- Two of these enclose a floating suction hose and weigh it down, so that it does not lift the cleaner's foot.
- Hose: corrugated, soft, 40 mm over its ribs, rib pitch 5.7 mm. It lifts about 15 g a metre.
- Together they should weigh 20 to 25 g in water.
- The owner sets their place along the hose, with simple hand tools at most; they must then stay there while the hose jerks about 5 times a second.
- They may touch a vinyl liner and swimmers: no sharp edges.
- Sun and chlorinated water; no corroding core.
- 120,000 a year, for 60,000 cleaners.

So little weight in water needs no metal. PVC is denser than water, and the pair, with its pockets full of water, comes to about 23 g, enough for 1.5 m of hose.

Each piece is half a ring, 38 mm in outer radius and 31 mm wide, with 9 mm radii on its outer edges for the liner's sake. A solid half would be too thick to mould without sinks. It is cored out from the hidden side, leaving 4 mm walls and 3 mm ribs, and the pockets must fill with water. Closed at the top, those of the upper half would trap up to 14 cm³ of air, which would leave only about 9 g of the 23 g. So each of a half's eight pockets has a hole of 3.4 to 3.8 mm through the outer wall, close to its highest point and along the mould's draw; one turn of the ring under water then lets the air out. The holes sit on the ring's rounded shoulders, where their mouths stay clear of the bore for the screw's head.

The seat has a radius of 19.7 mm, so it squeezes the hose's ribs by 0.3 mm. A 0.6 mm gap between the halves makes sure that they clamp on the hose before they meet.

Both halves are alike. Each has a clearance hole on one side and a pilot hole on the other, 28.5 mm from the axis, so each one's 3.5 x 16 mm screw enters the other's boss. One mould makes both.

Some edges would be too sharp for swimmers and the liner if they were left plain: the bore for the screw's head breaks through the round skin in an edge of about 32°, and the outer edges along the gap would be square. Both have 1 mm radii, and so do the mouths of the air holes, since those over the outer pockets meet the skin at a slant.

The part in build123d (millimetres):

```python
"""Weight shell. Two alike: each one's screw enters the other's boss."""

from math import radians, tan
from build123d import *

DRAFT, RIB_DRAFT, PIN_DRAFT = 1, 0.6, 0.55
HOSE_R = 20
WEIGHT_R, WEIGHT_W, WEIGHT_EDGE_R, WEIGHT_SIDE, WEIGHT_GAP = 38, 31, 9, 6, 0.6
WEIGHT_SCREW_X = 28.5
WEIGHT_SEAT = 4
WEIGHT_PILOT_D, WEIGHT_PILOT_DEPTH, WEIGHT_CLEAR_D, WEIGHT_BORE_D = 2.7, 21, 3.8, 7.4  # for a tapping screw of 3.5
WEIGHT_BOSS_R = (5.7, 3.7)  # round the head, round the thread
WEIGHT_SEAT_R = HOSE_R - 0.3  # squeezes the hose's ribs
WEIGHT_WALL, WEIGHT_RIB, WEIGHT_CELLS = 4, 3, (19, 23)  # where the middle cells end and the outer ones begin
WEIGHT_VENT_D, WEIGHT_VENT_X, WEIGHT_VENT_Y = 3.8, (4, 25.5), 8.5  # one for each cell, on the ring's rounded shoulders
WEIGHT_SOFT_R = 1  # on edges that swimmers and the liner may touch


def slope(length, angle=DRAFT):
    return length * tan(radians(angle))


def about_y(outline, height=0):
    """A solid of revolution about a line along y at that height; outline: (radius, y)."""
    with BuildPart() as solid:
        with BuildSketch(Plane.XY.offset(height)):
            Polygon(*outline, align=None)
        revolve(axis=Axis((0, 0, height), (0, 1, 0)))
    return solid.part


def about_z(outline):
    """A solid of revolution about z; outline: (radius, z)."""
    with BuildPart() as solid:
        with BuildSketch(Plane.XZ):
            Polygon(*outline, align=None)
        revolve(axis=Axis.Z)
    return solid.part


def to_axis(line):
    """Closes a line of (radius, length) on its axis."""
    return [(0, line[0][1]), *line, (0, line[-1][1])]


def post(radius, z0, z1, at=(0, 0), draft=DRAFT):
    """A round post along z that narrows from z0 to z1."""
    return Pos(*at) * about_z(to_axis([(radius, z0), (radius - slope(abs(z1 - z0), draft), z1)]))


def pilot(diameter, mouth, floor, at):
    """The cored hole for a tapping screw."""
    return post(diameter / 2 + slope(abs(floor - mouth), PIN_DRAFT) / 2, mouth, floor, at, PIN_DRAFT)


def block(plane, u, v, height, draft=RIB_DRAFT, both=False):
    """A drafted block that stands on the rectangle u x v of a plane."""
    with BuildPart() as solid:
        with BuildSketch(plane):
            with Locations((sum(u) / 2, sum(v) / 2)):
                Rectangle(abs(u[1] - u[0]), abs(v[1] - v[0]))
        extrude(amount=height, taper=draft, both=both)
    return solid.part


def weight_ring(inset):
    """The hose weight's ring about y, inset from its skin, and solid to the axis."""
    wide = WEIGHT_W / 2 - inset
    with BuildPart() as ring:
        with BuildSketch() as section:
            narrow = wide - slope(WEIGHT_R - HOSE_R - inset, WEIGHT_SIDE)
            Polygon(*to_axis([(HOSE_R - 1, -wide), (WEIGHT_R - inset, -narrow), (WEIGHT_R - inset, narrow), (HOSE_R - 1, wide)]), align=None)
            fillet(section.vertices().group_by(Axis.X)[-1], WEIGHT_EDGE_R - inset)
        revolve(axis=Axis.Y)
    return ring.part


def weight_pockets():
    """A weight half is cored out from its hidden side, between ribs and round the screw bosses."""
    base, rib = Plane.XY.offset(WEIGHT_GAP / 2), WEIGHT_RIB / 2
    with BuildPart() as pockets:
        for side in (1, -1):
            for flank in (1, -1):
                for start, end in ((rib, WEIGHT_CELLS[0]), (WEIGHT_CELLS[1], WEIGHT_R)):
                    add(block(base, (side * start, side * end), (flank * rib, flank * WEIGHT_W), WEIGHT_R))
            add(post(WEIGHT_BOSS_R[side < 0], 0, WEIGHT_R, (side * WEIGHT_SCREW_X, 0), -RIB_DRAFT), mode=Mode.SUBTRACT)
        add(weight_ring(WEIGHT_WALL), mode=Mode.INTERSECT)
    return pockets.part


def weight_mouths():
    """What opens in the skin: the bore for the screw's head, and a hole that lets the air out of each pocket."""
    vents = [post(WEIGHT_VENT_D / 2, WEIGHT_R + 1, 0, (side * x, flank * WEIGHT_VENT_Y), PIN_DRAFT) for x in WEIGHT_VENT_X for side in (1, -1) for flank in (1, -1)]
    return [post(WEIGHT_BORE_D / 2, WEIGHT_SEAT, WEIGHT_R, (WEIGHT_SCREW_X, 0), -DRAFT), *vents]


def weight_holes():
    """The screws' holes, on the hidden side."""
    return [post(WEIGHT_CLEAR_D / 2 + 0.1, 0, WEIGHT_SEAT, (WEIGHT_SCREW_X, 0)),
            pilot(WEIGHT_PILOT_D, 0, WEIGHT_PILOT_DEPTH, (-WEIGHT_SCREW_X, 0))]


with BuildPart() as shell:
    add(weight_ring(0))
    add(about_y(to_axis([(WEIGHT_SEAT_R, -WEIGHT_W), (WEIGHT_SEAT_R, WEIGHT_W)])), mode=Mode.SUBTRACT)
    split(bisect_by=Plane.XY.offset(WEIGHT_GAP / 2))
    # The outer edges along the gap, then the mouths in the skin
    fillet([e for e in shell.edges() if e.center().Z < WEIGHT_GAP and abs(e.center().X) > HOSE_R], WEIGHT_SOFT_R)
    add(weight_mouths(), mode=Mode.SUBTRACT)
    fillet([e for e in shell.edges() if e.center().Z > WEIGHT_SEAT and abs(e.center().X) > 1 and Vector(e.center().X, e.center().Z).length > WEIGHT_R - 2], WEIGHT_SOFT_R)
    add([weight_pockets(), *weight_holes()], mode=Mode.SUBTRACT)

result = shell.part
```
